Please design the hub that joins a guided vehicle's drive wheel tyre to its gear motor. We need 100 a year.

The tyre is urethane, 120 mm outside, with a plain bore of 100 mm and a width of 40 mm. The motor's shaft is 14 mm in diameter and 29.5 mm long from a 20 mm shoulder, which lies level with the tyre's inner face. It has a 5 × 5 × 22 mm parallel key to DIN 6885, starting 3 mm from the shoulder, and an M6 thread in its end. A 22 mm washer and a cap screw go there.

The motor peaks at 22 N m, its brake holds 24 N m, and the wheel carries 430 N standing, more over thresholds. Nothing may project past the tyre's outer face. Dry indoor floors.

Everything here is round but the key, so I turn the hub from 6061-T6 bar, ream the bore and broach the keyway.

The key decides whether aluminium is strong enough. At 24 N m it pushes with 24 / 0.007 = 3,430 N on 2 × 22 mm of keyway flank, 78 MPa, well under the alloy's yield. Steel would only add weight.

The rim is the tyre's full 40 mm wide, to support it right across. It is 0.04 mm under the tyre's bore, room for the adhesive that holds it. The middle is only 30 mm thick, half a millimetre longer than the shaft, so the end screw clamps the hub against the shoulder instead of bottoming on the shaft. The recess this leaves is 10 mm deep. Washer and screw head take 8 mm of it and stay inside the wheel's face.

The model, in CadQuery:

```python
"""Wheel hub."""

import cadquery as cq

BOND = 0.04  # play for the tyre's adhesive, on the diameter
LEAD_IN = 0.5
RIM_CHAMFER = 1

# wheel sizes
w = 40
hub_d = 100
hub_l = 30
shaft_d = 14
key = 5
keyway = 9.3

shaft_r = shaft_d / 2
hub_r = (hub_d - BOND) / 2
recess_r = (hub_d - 14) / 2

# Half the section, as (radius, z)
section = [
    (shaft_r, LEAD_IN),
    (shaft_r + LEAD_IN, 0),
    (hub_r - RIM_CHAMFER, 0),
    (hub_r, RIM_CHAMFER),
    (hub_r, w - RIM_CHAMFER),
    (hub_r - RIM_CHAMFER, w),
    (recess_r, w),
    (recess_r, hub_l),
    (shaft_r, hub_l),
]

key_slot = cq.Workplane("XY").box(keyway, key, hub_l, centered=(False, True, False))

hub = (
    cq.Workplane("XZ")
    .polyline(section)
    .close()
    .revolve(360, (0, 0), (0, 1))
    .cut(key_slot)
)

result = hub
```
